A gearmotor's 8 mm shaft carries a chain sprocket, and the side pull is too much for the gearhead alone. Please design the plate that supports the shaft's free end.

Take the shaft axis as datum, with z = 0 on top of the two walls that carry the plate. The walls run along x, from y = 18 to 26 and from y = -18 to -26, and are 38 mm long. Pressed into them, and standing 4 mm proud, are 4 mm dowels at (7, -22) and (-7, 22); M3 threads are at (-7, -22) and (7, 22). The shaft ends at z = 5.5. The bearing is a 688, 8 x 16 x 5 mm. The chain turns just below z = 0. Once the machine is closed, a plate lies over all this at z = 6.5, and a wall stands at y = -28; nothing may touch either, screw heads included.

The bearing takes 240 N along x. The plate must come off by hand when the sprocket is changed. Yearly need: 300.

Position matters more than strength here: the bearing must line up with a shaft that the gearhead already holds. The seat, dowel hole and dowel slot are therefore milled in one set-up, in 6061 plate.

The plate is 28 x 54 mm and 6 mm thick. The bearing is pressed from below into a 5 mm deep seat; a 14 mm hole goes on through, leaving a 1 mm lip above the outer ring and room for the shaft's end. At 28 mm wide, the plate has 6 mm of metal on each side of the bearing, in line with the 240 N pull.

One dowel enters a 4.07 mm round hole. The other enters a slot pointing at the first, so an error in pitch cannot jam the plate and it lifts off by hand. Two countersunk M3 screws hold it down.

The part in FreeCAD (millimetres):

```python
"""Bearing bridge. Carries the end of the motor's shaft; it takes 240 N of the chain's rated 330 N, and leaves the gearhead 90 N."""

import FreeCAD as App
import Part
from FreeCAD import Vector

Z = Vector(0, 0, 1)
CLEARANCE = {3: 3.4, 4: 4.5, 5: 5.5, 6: 6.6, 8: 9}
SUNK_HEAD = 2.24  # ISO 10642, times the diameter
LEAD_IN = 0.3
DOWEL_D = 4
DOWEL_SLIP, DOWEL_SLOT = DOWEL_D + 0.07, 1  # the next piece slips over each pair with one round hole and one slot
BRIDGE_BEARING_D, BRIDGE_BEARING_WIDTH = 16, 5
MOUNT_WALL = (18, 26)
BRIDGE_T = 6
BRIDGE_SIZE = (28, 54)
BRIDGE_PITCH = 14
BRIDGE_FIT = BRIDGE_BEARING_D - 0.01  # N7
BRIDGE_SCREWS = [(s * BRIDGE_PITCH / 2, s * sum(MOUNT_WALL) / 2) for s in (-1, 1)]
BRIDGE_DOWELS = [(-x, y) for x, y in BRIDGE_SCREWS]


def sink(point, normal, d, depth, head=0):
    """The tool for a hole from a point into the part; a head wider than d gives it a 90 degree cone."""
    tool = Part.makeCylinder(d / 2, depth, point, -normal)
    if head:
        tool = tool.fuse(Part.makeCone(head / 2, d / 2, (head - d) / 2, point, -normal))
    return tool


def drilled(point, normal, d, depth):
    return sink(point, normal, d, depth)


def countersunk(point, normal, size, depth):
    return sink(point, normal, CLEARANCE[size], depth, SUNK_HEAD * size)


def reamed(point, normal, d, depth):
    return sink(point, normal, d, depth, d + 2 * LEAD_IN)


def slotted(start, end, normal, width, depth):
    """The tool for a slot between two centres."""
    along = (end - start).normalize() * (width / 2)
    side = along.cross(normal)
    outline = Part.Wire([
        Part.LineSegment(start - side, end - side).toShape(),
        Part.Arc(end - side, end + along, end + side).toShape(),
        Part.LineSegment(end + side, start + side).toShape(),
        Part.Arc(start + side, start - along, start - side).toShape(),
    ])
    return Part.Face(outline).extrude(normal * -depth)


def slipped(pair, normal, depth):
    """Slips over two dowels: a reamed hole locates, and a slot that points at it takes up the error in pitch."""
    hole, slot = pair
    play = (slot - hole).normalize() * (DOWEL_SLOT / 2)
    return [
        reamed(hole, normal, DOWEL_SLIP, depth),
        slotted(slot - play, slot + play, normal, DOWEL_SLIP, depth),
    ]


def seat(point, normal, d, depth):
    """A bored seat with a flat floor; d sets its fit."""
    return sink(point, normal, d, depth, d + 2 * LEAD_IN)


width, length = BRIDGE_SIZE
part = Part.makeBox(width, length, BRIDGE_T, Vector(-width / 2, -length / 2, 0))
tools = [
    seat(Vector(0, 0, 0), -Z, BRIDGE_FIT, BRIDGE_BEARING_WIDTH),
    drilled(Vector(0, 0, 0), -Z, BRIDGE_BEARING_D - 2, BRIDGE_T),
    *slipped([Vector(x, y, 0) for x, y in BRIDGE_DOWELS], -Z, BRIDGE_T),
    *[countersunk(Vector(x, y, BRIDGE_T), Z, 3, BRIDGE_T) for x, y in BRIDGE_SCREWS],
]
for tool in tools:
    part = part.cut(tool)

result = part.removeSplitter()
Part.show(result)
```
